A gripper's motor drives this shaft, which moves a bronze nut and must stay locked when the current goes off. Positions run along its axis from the inner face of the near bearing.

- Bearings: two angular-contact ball bearings, 5 × 16 × 5 mm, at −5 to 0 and 42.6 to 47.6 mm. A shim of 5 × 8 × 1 mm lies inside the far one.
- Gear wheel: −10.9 to −6.4 mm, bore 5.04 mm with two flats 4.04 mm apart; a retaining clip for a 3.2 mm groove follows at −11.05 mm.
- Nut: Tr 8 × 1.5, minor diameter 6.6 mm; its thread works between 10 and 32.2 mm. It is put on from the far end.
- The carriage's end walls have 9 mm holes.

At a motor stall the shaft takes 590 N of thrust either way and 0.37 N m. It runs in grease at up to 1,930 rpm. Make 600 a year.

With a pitch diameter of 7.25 mm, the 1.5 mm lead rises at 3.8°. That is below the 5.9° friction angle of a greased thread at 0.1, so thrust on the nut can't turn the shaft.

I turn it from 42CrMo4 against a centre and grind both journals in one holding, so that they run true to each other. The thread runs from 6 to 38.6 mm, past both ends of the nut's path. Stress is low: 590 N on the 6.2 mm core is about 20 MPa.

An 8 mm collar, 3 mm long, bears on the near inner ring. The far end is necked to 6.1 mm, which lets the nut's 6.6 mm bore pass. Its narrow shoulder presses on the shim, and the shim spreads the thrust over the ring.

The flats for the wheel are 3.94 mm apart, 0.1 mm less than the wheel's. The round journal therefore centres the wheel and the flats only drive it.

The part in CadQuery (millimetres):

```python
"""Lead screw, along z toward its far end. The inner face of the near bearing is at z = -17."""

from math import ceil, cos, floor, radians, sin, tan
import cadquery as cq

BODY_L = 63
END_X = BODY_L / 2
LEAD_IN = 0.3
POCKET_DEPTH = 12.5
FLOOR_X = END_X - POCKET_DEPTH
WHEEL_W = 4.5
COLLAR_H = 0.3
IDLER_PLAY = 0.1
RUN_PLAY = 0.04
MOULDED_PLAY = 0.15
PLATE_T = 4
SPIGOT_H = 2
SCREW_D, SCREW_LEAD, SCREW_ROOT_D, THREAD_ANGLE, THREAD_ROOT_W, THREAD_RELIEF = 8, 1.5, 6.2, 30, 0.5, 3
SCREW_NECK_D = 6.1
SCREW_COLLAR_L = 3
CLIP_GROOVE_D = 3.2
CLIP_T = 0.6
SCREW_TIP = 1.2
WHEEL_FLAT, FLATS_PLAY = 2, 0.1  # the journal centres the wheel; the flats only drive it
SCREW_FLAT = WHEEL_FLAT + (RUN_PLAY - FLATS_PLAY) / 2
GEAR_X = -FLOOR_X - PLATE_T - COLLAR_H - IDLER_PLAY
BEARING_BORE = 5
BEARING_W = 5
END_PLAY = 0.03
SHIM_T = 1
NUT_FLANGE_T = 2
SPRING_FITTED = 13.8
LEG_T = 2.5
END_PLATE_T = 3
CARRIAGE_GAP = NUT_FLANGE_T + 2 * SPRING_FITTED
CARRIAGE_L = LEG_T + CARRIAGE_GAP + END_PLATE_T
CAM_TURN = 76
CRANK_R = 6
CRANK_ANGLE = 90 - CAM_TURN / 2
CRANK_AT = (CRANK_R * cos(radians(CRANK_ANGLE)), CRANK_R * sin(radians(CRANK_ANGLE)))
TRAVEL = 2 * CRANK_AT[0]
BAY_START = -16.9
BAY_END = BAY_START + CARRIAGE_L + TRAVEL
CARRIAGE_X = BAY_END - END_PLATE_T - CARRIAGE_GAP / 2


def turned(*corners):
    """The half section of a round piece, from (diameter, z) corners."""
    return cq.Workplane("XZ").polyline([(d / 2, z) for d, z in corners]).close()


NEAR_SHOULDER, FAR_SHOULDER = -FLOOR_X + SPIGOT_H, BAY_END - END_PLAY - SHIM_T
CLIP_X, COLLAR_END = GEAR_X - WHEEL_W - MOULDED_PLAY, NEAR_SHOULDER + SCREW_COLLAR_L
SCREW_START, SCREW_END = CLIP_X - CLIP_T - 0.05 - SCREW_TIP, BAY_END + BEARING_W
THREAD_START, THREAD_END = COLLAR_END + THREAD_RELIEF, FAR_SHOULDER - THREAD_RELIEF


def thread_groove(floor_d, open_d, turns):
    """A right-handed trapezoidal groove of whole turns, from its floor toward the other part."""
    half, flare = THREAD_ROOT_W / 2, abs(open_d - floor_d) / 2 * tan(radians(THREAD_ANGLE / 2))
    turn = cq.Wire.makeHelix(SCREW_LEAD, SCREW_LEAD, floor_d / 2)
    path = cq.Wire.assembleEdges(
        [turn.translate(cq.Vector(0, 0, SCREW_LEAD * k)).Edges()[0] for k in range(turns)]
    )
    section = turned((floor_d, -half), (open_d, -half - flare), (open_d, half + flare), (floor_d, half))
    return section.sweep(path, isFrenet=True)


def turns_between(start, end, phase):
    return [phase + SCREW_LEAD * k for k in range(floor((start - THREAD_ROOT_W - phase) / SCREW_LEAD), ceil((end - phase) / SCREW_LEAD) + 1)]


journal, flank, tip = BEARING_BORE, (SCREW_D - SCREW_NECK_D) / 2, BEARING_BORE - 2 * LEAD_IN
screw = turned((0, SCREW_START), (tip, SCREW_START), (journal, SCREW_START + LEAD_IN), (journal, SCREW_START + SCREW_TIP),
               (CLIP_GROOVE_D, SCREW_START + SCREW_TIP), (CLIP_GROOVE_D, CLIP_X), (journal, CLIP_X),
               (journal, NEAR_SHOULDER), (SCREW_D, NEAR_SHOULDER), (SCREW_D, COLLAR_END), (SCREW_NECK_D, COLLAR_END),
               (SCREW_NECK_D, THREAD_START), (SCREW_D, THREAD_START + flank), (SCREW_D, THREAD_END - flank), (SCREW_NECK_D, THREAD_END),
               (SCREW_NECK_D, FAR_SHOULDER), (journal, FAR_SHOULDER), (journal, SCREW_END - LEAD_IN),
               (tip, SCREW_END), (0, SCREW_END)).revolve(360, (0, 0), (0, 1))
flats = (
    cq.Workplane("XY", origin=(0, 0, SCREW_START))
    .polarArray(SCREW_FLAT, 0, 360, 2)
    .box(journal, journal, GEAR_X - SCREW_START, centered=(False, True, False))
)
screw = screw.cut(flats)
turns = turns_between(THREAD_START, THREAD_END, CARRIAGE_X + SCREW_LEAD / 2)
groove = thread_groove(SCREW_ROOT_D, SCREW_D + 0.2, len(turns))
screw = screw.cut(groove.translate((0, 0, turns[0])))

result = screw
```
